A steel column carries a welding robot on a long boom, and tries to tip toward it. Two of these parts brace the upright against its foot plate, one at each front corner.

- Upright: a box 460 mm wide with 9.5 mm walls, standing square on a 25 mm foot plate.
- The foot plate reaches 770 mm in front of the upright. The parts run forward and splay 18° outward.
- Bending moment at the foot: 10.2 kN m toward the boom, 7.0 kN m sideways.
- People walk past, so there must be no sharp edges.
- Quantity: 80 a year, two for each column.

A flat triangular plate does this job with two straight welds, so I laser-cut it from 12.7 mm S235.

It runs 670 mm along the foot plate. Splayed by 18°, that takes it 637 mm forward, inside the 770 mm available. It climbs 325 mm up the upright. If the two gussets alone resisted the 10.2 kN m at their roots, the stress would be 10.2 × 10⁶ / (2 × 12.7 × 325² / 6) = 23 MPa. In fact the upright's own walls share the load.

The toe ends 30 mm high instead of running to a point. A feather edge would burn away under the weld, just where the seam should end soundly.

The edges round both flat faces are ground off by 0.5 mm for passing hands and shins. So is the 12.7 mm long edge across the top of the toe, 30 mm above the foot plate: breaking the two outlines alone would leave it sharp. The other three edges across the thickness lie in the welds. The plate is symmetrical through its thickness, so the same piece fits left and right.

The model, in CadQuery:

```python
"""Gusset."""

import cadquery as cq

EDGE_BREAK = 0.5
GUSSET_L = 670
GUSSET_H = 325
GUSSET_TOE = 30
GUSSET_T = 12.7

outline = (
    cq.Sketch()
    .polygon([(0, 0), (GUSSET_L, 0), (GUSSET_L, GUSSET_TOE), (0, GUSSET_H), (0, 0)])
    .vertices(">X and (not <Y)")
    .chamfer(EDGE_BREAK)  # top of the toe; the other corners lie in the welds
    .reset()
)

gusset = (
    cq.Workplane("XY")
    .placeSketch(outline)
    .extrude(GUSSET_T)
    .faces("<Z or >Z")
    .edges()
    .chamfer(EDGE_BREAK)
)

result = gusset
```
